Service staff climb to a press's rear deck by a short fixed ladder on its side wall. Of its two uprights, this is the one nearer the press's front. Heights are from the floor, distances out from the wall's outer face.

- Five round rungs, 25 mm thick, run rearward from it to the other upright, 370 mm away. They lie 150 mm out, at 1,635 mm and every 300 mm above.
- One 25 mm round stay comes straight from the wall at 1,635 mm.
- A plastic plug with a rounded rim closes its lower end.
- At the top the rail must reach an upright steel tab on the deck, whose face stands 40 mm inside the wall's outer face. The deck is at 3,080 mm and the tab ends 80 mm above it.
- One person with tools, 1,500 N.
- Hands slide along it: no edges or ledges. Indoors, oily.
- 24 a year.

One bent pipe does both jobs: it rises beside the rungs, then turns over the deck's edge to its tab, without a corner joint for hands to catch on. It runs from 1,585 to 3,135 mm and then 190 mm inward, with an 80 mm bend radius.

Its highest point is only 72 mm above the deck, so it gives no hold to someone stepping off, 3 m up. So the deck's designer is asked for a grab rail on each side of the ladder, reaching 1,100 mm above the deck, with 500 mm clear between the two, centred on the ladder. Both stand on brackets from the deck, 50 mm out from the wall: an air tank lies close inside the front one, and the deck ends 55 mm behind the other upright. Until both are fixed, the ladder must not be used.

The pipe is 33.7 x 3.2 mm, a comfortable grip. If this rail alone carried the 1,500 N from its top leg, the moment would be 1,500 x 190 = 285 N m. Its section modulus is 2,140 mm³, so the stress is 133 N/mm², and S235 suffices.

Rungs and stay enter 25 mm holes through one wall only. The holes locate them for welding, and the outer side stays smooth. The five rung holes face rearward; the stay's hole faces the wall at 1,685 mm, 50 mm above the lowest rung.

With both at 1,635 mm, those two holes would run into each other: each spans 96° of the pipe, but they would lie only 90° apart, so they would overlap by 1.7 mm on the outside and cut away over half the ring. The 50 mm leaves 25 mm of pipe between the holes. The stay's designer is asked to move the stay and its fixing on the wall up to 1,685 mm to suit.

The model, in CadQuery, is of this rail alone:

```python
"""Front ladder rail.

Z is the height from the floor. X = 0 and Y = 0 lie on the upright's axis,
150 mm out from the wall; +X points to the wall and +Y rearward.
LADDER_X and LADDER_END_X are measured from the press's middle, where the
wall's outer face is at -1050.
"""

import cadquery as cq

LADDER_X = -1200
LADDER_Z = (1585, 3135)
LADDER_END_X = -1010
RAIL_D, RAIL_WALL, RAIL_BEND = 33.7, 3.2, 80
RUNG_D = 25
RUNG_PITCH = 300
RUNGS = 5
FIRST_RUNG_Z = 1635
STAY_Z = FIRST_RUNG_Z + 50  # keeps its hole clear of the lowest rung's

side = 1

path = (
    cq.Workplane("XZ")
    .moveTo(0, LADDER_Z[0])
    .lineTo(0, LADDER_Z[1] - RAIL_BEND)
    .tangentArcPoint((RAIL_BEND, LADDER_Z[1]), relative=False)
    .lineTo(LADDER_END_X - LADDER_X, LADDER_Z[1])
)

rail = (
    cq.Workplane("XY", origin=(0, 0, LADDER_Z[0]))
    .circle(RAIL_D / 2)
    .circle(RAIL_D / 2 - RAIL_WALL)
    .sweep(path)
)

rung_bores = (
    cq.Workplane("XZ")
    .pushPoints([(0, FIRST_RUNG_Z + k * RUNG_PITCH) for k in range(RUNGS)])
    .circle(RUNG_D / 2)
    .extrude(-side * RAIL_D)
)
stay_bore = cq.Workplane("YZ").center(0, STAY_Z).circle(RUNG_D / 2).extrude(RAIL_D)

result = rail.cut(rung_bores).cut(stay_bore)
```
